- One upright side of a rover's hollow axle, the side facing away from the body.
- Datum: the pivot at the axle's middle; y along the axle, z up.
- Wheel axes: y = ±820, z = -120. A drive housing 93 square fills each end of the axle from y = ±710 to ±770, centred on the wheel axis.
- Pivot caps sit on the axle's top and bottom at y = 0, with their seating faces at z = ±55.
- Top and bottom sheets, 3 thick and 94 wide, join it along its edges. On one axle, ribs under a mast also meet it at y = ±297 and ±339.
- Rocks pass under the middle, so the axle should rise there.
- Load: 796 N m at the pivot when one wheel carries the axle; the opposite side takes half.
- No heat treatment after welding.
- 2 needed yearly.

The side has to join two wheel axes to a pivot 120 higher, so I cut it as an arch from one 3 mm sheet of 6061 by laser. It is 1,540 long, 110 high at the pivot to meet both cap faces, and 100 high at the ends, where 3 mm sheets above and below leave 94 for the 93 housing.

The arch lifts the lower edge from z = -170 at the ends to -55 in the middle, 115 more room for rocks. Its long curves have radii of 1,400 and 1,450, which the top and bottom sheets can be rolled to; only the short turns near the ends are tight, at 40.

Half the moment on this sheet alone gives 398,000 / (3 x 110² / 6) = 66 MPa, under the 110 that 6061 keeps beside a weld, before the top and bottom sheets help. There are also six 6 mm holes.

The part in build123d (millimetres):

```python
"""Outer web. y and z run from the pivot; x = 0 is the sheet's inner face, 47 outward of the pivot."""

from math import acos, sin, tan
from build123d import *

DROP = 120
BEAM_W, BEAM_T, BEAM_END, CROWN_H = 100, 3, 770, 110
BEAM_TOP = [(345, CROWN_H / 2, 1400), (635, BEAM_W / 2 - DROP, 40), (BEAM_END, BEAM_W / 2 - DROP)]
BEAM_BOTTOM = [(340, -CROWN_H / 2, 1450), (625, -BEAM_W / 2 - DROP, 40), (BEAM_END, -BEAM_W / 2 - DROP)]
OVAL_Y, OVAL_Z, OVAL_SLOPE, OVAL = 470, -62, 17, (150, 54)
KNUCKLE_WINDOW = (98, 52)
WEB_HOLE, WEB_HOLES = 6, [(85, 28), (85, -32), (318, -6)]
UP = (Align.CENTER, Align.CENTER, Align.MIN)
CUT = Mode.SUBTRACT
SIDES = (-1, 1)


def facing(origin, z, x=None):
    """A place whose z axis, and x axis if given, point that way."""
    return Plane(origin=origin, z_dir=z, x_dir=x).location


def sketch(plane, corners):
    """The face inside corners (x, y) or (x, y, radius)."""
    ends = []
    for before, corner, after in zip([corners[-1], *corners], corners, [*corners[1:], corners[0]]):
        p = Vector(*corner[:2])
        u, v = (Vector(*before[:2]) - p).normalized(), (Vector(*after[:2]) - p).normalized()
        radius, half = corner[2] if len(corner) > 2 else 0, acos(max(-1, min(1, u.dot(v)))) / 2
        ends.append((p + u * radius / tan(half), p + (u + v).normalized() * (radius / sin(half) - radius), p + v * radius / tan(half)) if radius else (p,))
    with BuildSketch(plane) as face:
        with BuildLine():
            for this, following in zip(ends, [*ends[1:], ends[0]]):
                if len(this) == 3:
                    ThreePointArc(*this)
                if (this[-1] - following[0]).length > 1e-6:
                    Line(this[-1], following[0])
        make_face()
    return face.sketch


def slab(plane, corners, thickness, mode=Mode.ADD):
    """Extrudes an outline along its plane's normal."""
    extrude(sketch(plane, corners), amount=thickness, dir=plane.z_dir, mode=mode)


def rod(places, d, length, mode=Mode.ADD):
    """Cylinders that stand on the places."""
    with Locations(*places):
        Cylinder(d / 2, length, align=UP, mode=mode)


def whole(half):
    return [(-y, *rest) for y, *rest in half[::-1]] + half


inner = False

with BuildPart() as web:
    slab(Plane.YZ, whole(BEAM_BOTTOM) + whole(BEAM_TOP)[::-1], BEAM_T)
    if inner:
        with BuildSketch(Plane.YZ):
            RectangleRounded(*KNUCKLE_WINDOW, 8)
            with Locations(*[Pos(side * OVAL_Y, OVAL_Z) * Rot(0, 0, -side * OVAL_SLOPE) for side in SIDES]):
                SlotOverall(*OVAL)
        extrude(amount=BEAM_T, mode=CUT)
    else:
        rod([facing((0, y, z), (1, 0, 0)) for y, z in whole(WEB_HOLES)], WEB_HOLE, BEAM_T, CUT)

result = web.part
```
